This cross beam carries an underwater vehicle's skid when the vehicle is hoisted. Datum: the middle of the beam's length, at the underside of the deck; x runs across the vehicle.

- Side rails, each with a post 100 mm wide under it, have their inner faces at x = ±920.
- A 12 mm aluminium deck plate lies on top and is welded to the beam. Beside its windows, 90 mm of its width is whole.
- Two hoisting bars, 40 mm wide and 120 deep, meet one side of the beam at x = ±110, tops flush.
- Floor stringers, 60 wide and 70 deep, meet it at x = ±450, tops flush.
- On one of the two beams, posts 100 mm wide across the vehicle are welded to the underside at x = ±570.

In the worst hoist the two bars pull up against 57 kN spread along the beam and 19 kN at each end. The beam works in sea water at up to 70 MPa. The skid around it is welded aluminium. We need two a year.

The beam hangs from two points near its middle, so bending is greatest at the bars: 10.1 kN m from the spread load and 19 kN × 0.81 m from the end, about 25 kN m.

A box of 100 × 200 × 8 mm has a section modulus of 231 cm³ and bears 110 MPa alone. With the 90 mm strip of deck counted, the top of the beam comes to about 60 MPa. That matters because 6061-T6 yields near 110 MPa beside a weld. A 60 × 70 × 5 box, enough for a plain floor beam, would see over 1,000 MPa.

The 100 mm width matches the posts at the ends. The 200 mm depth gives the 120 mm bars a full side wall to be welded to.

It is stock box section in the skid's own alloy, sawn square to 1,840 mm. Two 10 mm holes in the bottom wall, 60 mm from the ends, flood it so that the sea cannot crush it. Bending is small there.

The model, in CadQuery:

```python
"""Lift beam. The origin is the centre of the box, 100 mm below the underside of the deck."""

import cadquery as cq

SIDES = {1: "port", -1: "starboard"}
DEEP_BOX = (60, 100, 5)
LIFT_BOX = (100, 200, 8)
FLOOD = 10
RAIL_X = 950
RAIL_IN = RAIL_X - DEEP_BOX[0] / 2

section = LIFT_BOX
length = 2 * RAIL_IN

width, height, wall = section
bar = (
    cq.Workplane("YZ")
    .rect(width, height)
    .rect(width - 2 * wall, height - 2 * wall)
    .extrude(length / 2, both=True)
)
flood = (
    cq.Workplane("XY")
    .pushPoints([(side * (length / 2 - min(60, length / 4)), 0) for side in SIDES])
    .circle(FLOOD / 2)
    .extrude(-height)
)

result = bar.cut(flood)
```
